- Carries the tilt servo of a classroom robot's wrist, and forms one side of the wrist's fork.
- All positions are from the tilt axis, which is the servo's output.
- Base: a flat aluminium leg, 2 mm thick, with M4 screws 35.5 mm behind the axis, 8 mm above and below it.
- Servo: body 22.4 × 12.5 mm, its middle 5.1 mm behind the axis. Its ears lie on the outer face, are 2.5 mm thick and take M2 × 10 screws with 1.6 mm nuts, 13.9 mm either side of the body's middle. The output's teeth start 8.7 mm inwards from the outer face and must stand free inside the fork.
- Screw heads on the moving hand sweep past; ahead of the axis, stay within 11.7 mm of it.
- Servo stall torque: 0.147 N m.
- The servo should stay visible. Indoor use, 1,000 a year.

The servo has to be seen and the part is flat, so it is laser-cut from clear acrylic. The two ear holes are drilled in a jig.

The 5.5 mm sheet suits the screws: ear, sheet and nut add up to 9.6 mm of the M2 × 10. It also leaves the output's teeth 3.2 mm clear of the inner face. The window is 22.8 × 12.7 mm, so the body drops in with 0.4 mm of play lengthwise and 0.2 mm across. The ears take the stall torque, 0.147 / 0.0278 = 5.3 N at each screw.

The nose is an 11 mm radius about the axis, 0.7 mm inside the sweep of the screw heads. The front ear hole still keeps 1.15 mm of acrylic ahead of it, which is the thinnest edge. From there the outline widens in a smooth arc to 24 mm at the bolted end. Two further M4 holes lie on the centre line.

The model, in build123d:

```python
"""Servo cheek."""

from math import cos, radians, sin
from build123d import *

GRID = 8
M4_HOLE = 4.2
M2_HOLE = 2.1
THICK = 5.5
LEG_HOLES_Y = 14
TILT_Y = 49.5
CHEEK_L = 50
CHEEK_H = 24
CHEEK_R = 4
CHEEK_TAPER_L = 24
CHEEK_NOSE_R = 11  # about the axis, so that the moving hand's screw heads pass it at any tilt and roll
CHEEK_NOSE_ANGLE = 40
CHEEK_CORNER_R = 2
CHEEK_BOLT_X = LEG_HOLES_Y - TILT_Y
CASE_L = 22.4
CASE_W = 12.5
CASE_R = 0.8
SHAFT_TO_END = 6.1
CASE_MID = SHAFT_TO_END - CASE_L / 2
EAR_PITCH = 27.8
WINDOW = (CASE_L + 0.4, CASE_W + 0.2, CASE_R)  # in the plates that carry a servo: length, width, corner radius
EAR_HOLES = [(CASE_MID + side * EAR_PITCH / 2, 0) for side in (-1, 1)]
CHEEK_HOLES = [(CHEEK_BOLT_X, -GRID), (CHEEK_BOLT_X, 0), (CHEEK_BOLT_X, GRID), (CHEEK_BOLT_X + GRID, 0)]


def polar(radius, angle, centre=(0, 0)):
    return (centre[0] + radius * cos(radians(angle)), centre[1] + radius * sin(radians(angle)))


def cheek_outline():
    rear = CHEEK_NOSE_R - CHEEK_L
    with BuildSketch() as outline:
        with BuildLine():
            for side in (1, -1):
                shoulder = (CHEEK_NOSE_R - CHEEK_TAPER_L, side * CHEEK_H / 2)
                Polyline((rear, 0), (rear, side * CHEEK_H / 2), shoulder)
                TangentArc(shoulder, polar(CHEEK_NOSE_R, side * CHEEK_NOSE_ANGLE), tangent=(1, 0))
            CenterArc((0, 0), CHEEK_NOSE_R, -CHEEK_NOSE_ANGLE, 2 * CHEEK_NOSE_ANGLE)
        make_face()
        fillet(outline.vertices().group_by(Axis.X)[0], CHEEK_R)
        fillet(outline.vertices().group_by(Axis.X)[-1], CHEEK_CORNER_R)
        with Locations(*CHEEK_HOLES):
            Circle(M4_HOLE / 2, mode=Mode.SUBTRACT)
    return outline.sketch


with BuildPart() as cheek:
    with BuildSketch():
        add(cheek_outline())
        with Locations((CASE_MID, 0)):
            RectangleRounded(*WINDOW, mode=Mode.SUBTRACT)
    extrude(amount=THICK)
    with Locations(*EAR_HOLES):
        Hole(M2_HOLE / 2)

result = cheek.part
```
